Students' fingers must be kept out of the belt drive on the right side of a small robot's forearm. The drive stands 10.5 mm proud of a flat machined face, with one pulley on the wrist axis, the other 97.5 mm behind it, and neither reaching more than 14 mm from its own centre. Measured from the wrist axis, the face has M3 threads 8 mm deep at 50 mm behind and 29.5 mm above and below the centreline, and at 132.5 mm behind on the centreline; the forearm's rounded end has a radius of 42 mm about that axis. The arm swings freely in a dry classroom cell and gets knocked, the cover comes off whenever the belt is checked, and 100 are needed a year.

At 100 a year a mould for this one shape wouldn't pay, so the cover is printed in PA12, smoothed and painted.

It is a crowned shell with a 2.5 mm wall that stands 16 mm off the face. Inside, that leaves 13.5 mm, so the drive has 3 mm of air. The outline runs from 140 mm behind the wrist axis to 37 mm ahead of it and is 74 mm high, so it stays 5 mm inside the forearm's rounded end. The edges fall away in a curve, which gives knocks no corner to catch.

Three bosses, 10 mm across at the face, stand over the threads. Each screw head bears on 4 mm of plastic at the bottom of a 6.5 mm sink. An M3 × 10 screw then reaches 6 mm into the metal, and clamps the boss without bending the shell.

CAD program (CadQuery, mm):

```python
"""Forearm cover. x points forward along the forearm, y out of the machined face and z up. The wrist axis is at x = 302, z = 0, and the face at y = 48."""

import math
import cadquery as cq

CLEARANCE = {3: 3.4, 4: 4.5, 5: 5.5, 6: 6.6, 8: 9, 10: 11}
BOTH = (-1, 1)

FOREARM = 302
COVER_WALL = 2.5
DRAFT = 1.2
COVER_LUG, COVER_BOSS, COVER_SINK = 4, 10, 6.5  # plastic under a cover screw's head, its boss and its counterbore


def cover_hole(x, y, z):
    return (
        cq.Workplane("XY", origin=(x, y, z))
        .polyline([(0, 0), (CLEARANCE[3] / 2, 0), (CLEARANCE[3] / 2, COVER_LUG), (COVER_SINK / 2, COVER_LUG), (COVER_SINK / 2 + 1, COVER_LUG + 60), (0, COVER_LUG + 60)])
        .close()
        .revolve(360, (0, 0), (0, 1))
    )


def cover_room(outline, rim, crown, screws):
    """The hollow of a cover, less a drafted boss for each screw."""
    height = crown[-1][0]
    sections = [outline(rim + rise * (1 - COVER_WALL / height), drawn_in + COVER_WALL * (1 - 0.7 * (rise / height) ** 2)) for rise, drawn_in in crown]
    room = cq.Workplane(obj=cq.Solid.makeLoft(sections))
    for x, z in screws:
        boss = cq.Solid.makeCone(COVER_BOSS / 2, COVER_BOSS / 2 + height * math.tan(math.radians(DRAFT)), height, cq.Vector(x, rim, z), cq.Vector(0, 1, 0))
        room = room.cut(boss)
    return room


def crowned_cover(outline, rim, crown, screws):
    """A shell on the plane y = rim."""
    cover = cq.Workplane(obj=cq.Solid.makeLoft([outline(rim + rise, drawn_in) for rise, drawn_in in crown]))
    cover = cover.cut(cover_room(outline, rim, crown, screws))
    for x, z in screws:
        cover = cover.cut(cover_hole(x, rim, z))
    return cover


FORE_SIDE = 48
FORE_COVER = (162, FOREARM + 37, 37, 14)  # rear, tip, half height, corner
FORE_CROWN = [(0, 0), (5, 0.8), (9.5, 2.8), (13, 6.5), (15, 11), (16, 17)]
FORE_COVER_SCREWS = [(252, s * 29.5) for s in BOTH] + [(FORE_COVER[0] + 7.5, 0)]


def forearm_outline(y, drawn_in=0):
    rear, tip, half, corner = FORE_COVER
    x, r, c = rear + drawn_in, half - drawn_in, max(corner - drawn_in, 6)
    return (
        cq.Workplane("XZ", origin=(0, y, 0))
        .moveTo(x + c, -r)
        .lineTo(tip - half, -r)
        .threePointArc((tip - drawn_in, 0), (tip - half, r))
        .lineTo(x + c, r)
        .radiusArc((x, r - c), -c)
        .lineTo(x, c - r)
        .radiusArc((x + c, -r), -c)
        .close()
        .val()
    )


result = crowned_cover(forearm_outline, FORE_SIDE, FORE_CROWN, FORE_COVER_SCREWS)
```
